Under each slit valve of a vacuum tool hangs an air cylinder with its hoses and switch leads. It needs a guard that hides it and keeps hands and tools off, yet lets a technician look at the cylinder from the side.

Datum: the valve's underside, and its face on the hub's side. The valve is 324 mm wide and 60 mm thick. The cylinder is 46 mm in diameter and 165 mm long, with its axis 24 mm from the hub face and on the valve's middle; hoses leave its lower end. Two M6 cap screws enter the valve from below, 30 mm from the hub face and 153 mm to either side of the middle. They clamp the bonnet, the valve's lower part, to its body on an O-ring that holds the hub's vacuum. The rear faces the hub's stand, out of reach. On the far side stands a load lock or a process module, the nearest 60 mm from the hub face. There is no load beyond a knock. Clean room, 72 a year.

Three sides are enough, since the fourth is out of reach. One strip of 1.52 mm stainless steel 304 is bent into a U, 330 mm wide and 56 mm deep. Its front stands 57 mm from the hub face, 3 mm short of the nearest neighbour. It reaches 228 mm below the valve, 63 mm past the cylinder, to cover the hose fittings.

The two M6 screws already there carry it. A tab 45 mm wide is folded inward at the top of each side, with a 6.6 mm hole, so the guard needs no fasteners of its own. Elsewhere the walls start 6 mm below the valve. The price is that the guard can't come off without loosening the bonnet's vacuum joint. Before that, purge and vent the hub, and shut off and vent the cylinder's air; afterwards, tighten the screws and leak-test the joint.

Each side has a slot 14 x 140 mm through which the cylinder can be seen with the guard in place.

Laser cutting and bending need no special tool at 72 a year. Stainless steel can stay uncoated in the clean room.

CAD program (CadQuery, mm):

```python
"""Slot valve cover. Hangs by two tabs under the bonnet's screws."""

import cadquery as cq

SHEET = 1.52
CLEAR = {4: 4.5, 5: 5.5, 6: 6.6, 8: 9, 10: 11}
VALVE_T = 60
VALVE_HALF = 162
VALVE_LOW = -138
VALVE_END = -384
BONNET_T = 18
BONNET_SCREWS = [(30, -153), (30, 153)]

low, out = VALVE_END - VALVE_LOW + BONNET_T, VALVE_HALF + 3

cover = (
    cq.Workplane("XY", origin=(1, 0, low))
    .box(VALVE_T - 4, 2 * out, -6 - low, centered=(False, True, False))
    .edges("|Z and >X")
    .fillet(2 * SHEET)
    .faces("<X or |Z")
    .shell(-SHEET)
)

tab = (
    cq.Workplane("XY", origin=(6, out - 24, -8))
    .box(VALVE_T - 15, 24, 8, centered=False)
    .edges(">Y and >Z")
    .fillet(2 * SHEET)
    .faces("<Y or <Z or |X")
    .shell(-SHEET)
)

# sight slots
slots = (
    cq.Workplane("XY")
    .box(14, 2 * out + 2, 140)
    .edges("|Y")
    .fillet(3)
    .translate((40, 0, -84))
)

screw_holes = (
    cq.Workplane("XY")
    .pushPoints(BONNET_SCREWS)
    .circle(CLEAR[6] / 2)
    .extrude(-SHEET)
)

result = cover.union(tab).union(tab.mirror("XZ")).cut(screw_holes).cut(slots)
```
